On top of a balance's draft shield, a cap keeps the sliding glass door on its frame and gives the shield its upper edge, past which hands and vessels go in. Seen from the pan's centre, the frame is 203 mm wide and runs from y = −102 to 112 mm, or to 116 mm in the middle of its bowed rear edge, with an opening of x = ±82 mm and y = −83 to 93 mm and with 3.2 mm screw holes at (±90.5, −51) and (±90.5, 74); on it lies the door, 173 × 198 × 3 mm, whose front edge is at y = −88 mm when shut and whose handle, 15 mm long at its foot, is centred at y = −67.5 mm. The door opens to the rear by hand with up to 4 N, must free at least 130 mm, and when it hangs out lifts its front edge with about 2.5 N; spills are wiped off with 70% ethanol, and the yearly need is 3,000.

The cap must guide the door, stop it at both ends and hold it down. Ribs, bosses and a rounded outer skin in one piece suit a moulding, and ABS stands the ethanol. It is a shell with 2 mm walls, open below, so it draws straight.

The door's slot is 3.5 mm high and 174.2 mm wide, which leaves 0.5 mm over the glass and 0.6 mm on each side. The cap's inner edge overlaps the glass by 4.5 mm at the sides and 5 mm in front. That keeps drafts out and takes the 2.5 N when the door hangs out.

Two ribs in front stop the shut door. At the rear the opening's edge stops the handle after 153 mm, with 148 mm free. The ribs are about 1.5 mm thick, less than the wall, so that they show less on top.

Four blind bosses take screws from below, which leaves no hole in the upper face for spills. The opening's upper edge is rounded to 2 mm for hands.

The part in CadQuery (millimetres):

```python
"""Top cap, as it sits on the balance: the pan's centre is at x = 0, y = 46, and the cap's underside lies on the frame at z = 324."""

from math import radians, tan
import cadquery as cq

BACK_Y = 189
PILOT_D = 2.4
GLASS = 3
FRAME_TOP = 324
CAP_TOP = 336
FRAME_WALL = 2
POST_X = (82, 98)
SIDE_PLAY = 0.6
LID_HALF, LID_Y = 86.5, (-42, 156)
FRAME_HALF, FRAME_Y, OPENING_Y = 101.5, (-56, 158), (-37, 139)
CAP_SCREWS = [(s * 90.5, y) for s in (-1, 1) for y in (-5, 120)]  # from inside the chamber
SIDES = (-1, 1)


def bosses(d, z0, z1, slant):
    """Round bosses or core pins at the cap screws, d across at z0, that narrow toward z1 by slant degrees, or widen if slant is negative."""
    cone = cq.Solid.makeCone(d / 2, d / 2 - (z1 - z0) * tan(radians(slant)), z1 - z0)
    return (
        cq.Workplane("XY", origin=(0, 0, z0))
        .pushPoints(CAP_SCREWS)
        .eachpoint(lambda loc: cone.moved(loc), True)
    )


def bowed(half, y0, y1, bow, r, inset=0):
    """A rounded rectangle whose rear edge bulges."""
    x, y0, y1 = half - inset, y0 + inset, y1 - inset
    return (
        cq.Sketch()
        .segment((-x, y1), (-x, y0))
        .segment((x, y0))
        .segment((x, y1))
        .arc((x, y1), (0, y1 + bow), (-x, y1))
        .assemble()
        .vertices()
        .fillet(max(r - inset, 1))
    )


def on_rim(edge):
    """Whether an edge lies where the top skin meets the outer walls."""
    c = edge.Center()
    across_skin = abs(c.x) < 1 and FRAME_Y[0] + 3 < c.y < 0
    return edge.BoundingBox().zmin > FRAME_TOP + 1 and not across_skin


def crown_form(t):
    """The cap's layer of the top frame as a solid, t inside its skin; it leans in from the seam and is bevelled in front."""
    y, z, nose = FRAME_Y[0] + t, CAP_TOP - t, (10, 7)
    bevel = [
        (y - 3, z - nose[1] * (1 + 3 / nose[0])),
        (y + nose[0], z),
        (y + 30, z),
        (y + 30, z + 1),
        (y - 3, z + 1),
    ]
    bevel_sketch = (
        cq.Sketch()
        .polygon(bevel + bevel[:1])
        .vertices(cq.selectors.NearestToPointSelector((y + nose[0], z, 0)))
        .fillet(12)
    )
    form = (
        cq.Workplane("XY", origin=(0, 0, FRAME_TOP))
        .placeSketch(bowed(FRAME_HALF, *FRAME_Y, 4, 4, t))
        .extrude(z - FRAME_TOP, taper=2)
        .cut(cq.Workplane("YZ").placeSketch(bevel_sketch).extrude(110, both=True))
    )
    if not t:
        form = form.edges().filter(on_rim).fillet(2)

    opening = (
        cq.Sketch()
        .rect(2 * (POST_X[0] + t), OPENING_Y[1] - OPENING_Y[0] + 2 * t)
        .vertices()
        .fillet(10 + t)
    )
    form = form.cut(
        cq.Workplane("XY", origin=(0, sum(OPENING_Y) / 2, FRAME_TOP))
        .placeSketch(opening)
        .extrude(CAP_TOP + 1 - FRAME_TOP, taper=-1)
    )
    if not t:
        inner_rim = cq.selectors.BoxSelector(
            (-POST_X[1], OPENING_Y[0] - 3, CAP_TOP - 1),
            (POST_X[1], OPENING_Y[1] + 3, CAP_TOP + 1),
        )
        form = form.faces(">Z").edges(inner_rim).fillet(2)
    return form


def cap_notches():
    """The top door's way through the cap, and the slots in its rim."""
    door = (
        cq.Workplane("XY", origin=(0, (LID_Y[0] + BACK_Y) / 2, FRAME_TOP - 1))
        .rect(2 * (LID_HALF + SIDE_PLAY), BACK_Y - LID_Y[0])
        .extrude(GLASS + 1.5, taper=0.6)
    )
    side_slots = (
        cq.Workplane("XY", origin=(0, 0, FRAME_TOP - 1))
        .pushPoints([(s * 100, y) for s in SIDES for y in (-10, 115)])
        .rect(6, 9)
        .extrude(1.8)
    )
    front_slots = (
        cq.Workplane("XY", origin=(0, 0, FRAME_TOP - 1))
        .pushPoints([(x, FRAME_Y[0] + 1) for x in (-61, 61)])
        .rect(9, 4)
        .extrude(1.8)
    )
    return door, side_slots, front_slots


rise, way = CAP_TOP - FRAME_TOP, LID_HALF + SIDE_PLAY
flare = rise * tan(radians(0.6))  # the ribs thicken toward the roof

# for the top door
guides = (
    cq.Workplane("XY", origin=(0, 0, CAP_TOP))
    .pushPoints([(s * (way + 0.725), (LID_Y[0] - 1.5 + BACK_Y) / 2) for s in SIDES])
    .rect(1.35 + 2 * flare, BACK_Y - LID_Y[0] + 1.5 + 2 * flare)
    .extrude(-rise, taper=0.6)
)
# the top door shuts on these
stops = (
    cq.Workplane("XY", origin=(0, 0, CAP_TOP))
    .pushPoints([(x, (FRAME_Y[0] + LID_Y[0]) / 2) for x in (-45, 45)])
    .rect(1.4 + 2 * flare, LID_Y[0] - FRAME_Y[0] + 2 * flare)
    .extrude(-rise, taper=0.6)
)

cavity = (
    crown_form(FRAME_WALL)
    .cut(guides)
    .cut(stops)
    .cut(bosses(5.8, FRAME_TOP, CAP_TOP, -0.6))
)

cap = crown_form(0).cut(cavity)
for notch in cap_notches():
    cap = cap.cut(notch)
cap = cap.cut(bosses(PILOT_D, FRAME_TOP, CAP_TOP - FRAME_WALL, 0.5))

result = cap
```
